A sander's switch, capacitor and 230 V wiring sit in a bay that is open underneath, and this piece closes it against fingers and the fine dust of the workshop. The bay's rim is a rectangle of ribs 2 mm wide; measured from the boss at one corner, the other bosses lie 183 mm across and 206 mm back, each 8 mm wide and tapped M4. The rim is 8 mm above the surface that the machine stands on, and screw heads must fit into this height too. It carries no load, comes off with a screwdriver for repairs, and is needed 3,000 times a year.

The bay needs a removable lid that carries nothing, so a flat sheet 1 mm thick is enough. It rests on the ribs along all four sides and needs no folds.

The plate measures 199 x 222 mm. It reaches 8 mm past the screws' centres, which covers the 2 mm ribs with 7 mm to spare and leaves 5.75 mm of sheet outside each hole. The four holes are 4.5 mm, for M4. Sheet and pan heads together take 1 + 3.1 = 4.1 mm of the 8 mm below the rim, so the heads stay clear of the surface underneath.

Steel keeps tools and fingers out of the wiring. The sheet comes galvanised, so it needs no coating after it is cut, and nobody sees it under the machine. A flat outline with four holes is cut by laser; at 3,000 a year it doesn't need a die.

The part in CadQuery (millimetres):

```python
"""Bottom plate. Its origin is in its underside, 120 mm to the right of the front left boss and 140 mm behind it; its top lies against the bay's rim."""

import cadquery as cq

CLEAR = {4: 4.5, 5: 5.5, 6: 6.6, 8: 9}  # clearance holes, ISO 273
BAY_X = (-120, 63)
BAY_Y = (-140, 66)
BAY_SCREWS = [(x, y) for x in BAY_X for y in BAY_Y]
PLATE_T, PLATE_LAP = 1, 8  # thin sheet; the bottom plate laps over its screws


def window(x0, x1, y0, y1, r):
    """A rectangle between two x and two y, with corners of radius r."""
    return (
        cq.Sketch()
        .push([((x0 + x1) / 2, (y0 + y1) / 2)])
        .rect(x1 - x0, y1 - y0)
        .reset()
        .vertices()
        .fillet(r)
        .reset()
    )


plate = (
    cq.Workplane("XY")
    .placeSketch(
        window(
            BAY_X[0] - PLATE_LAP,
            BAY_X[1] + PLATE_LAP,
            BAY_Y[0] - PLATE_LAP,
            BAY_Y[1] + PLATE_LAP,
            6,
        )
    )
    .extrude(PLATE_T)
)
plate = plate.cut(
    cq.Workplane("XY").pushPoints(BAY_SCREWS).circle(CLEAR[4] / 2).extrude(PLATE_T)
)

result = plate
```
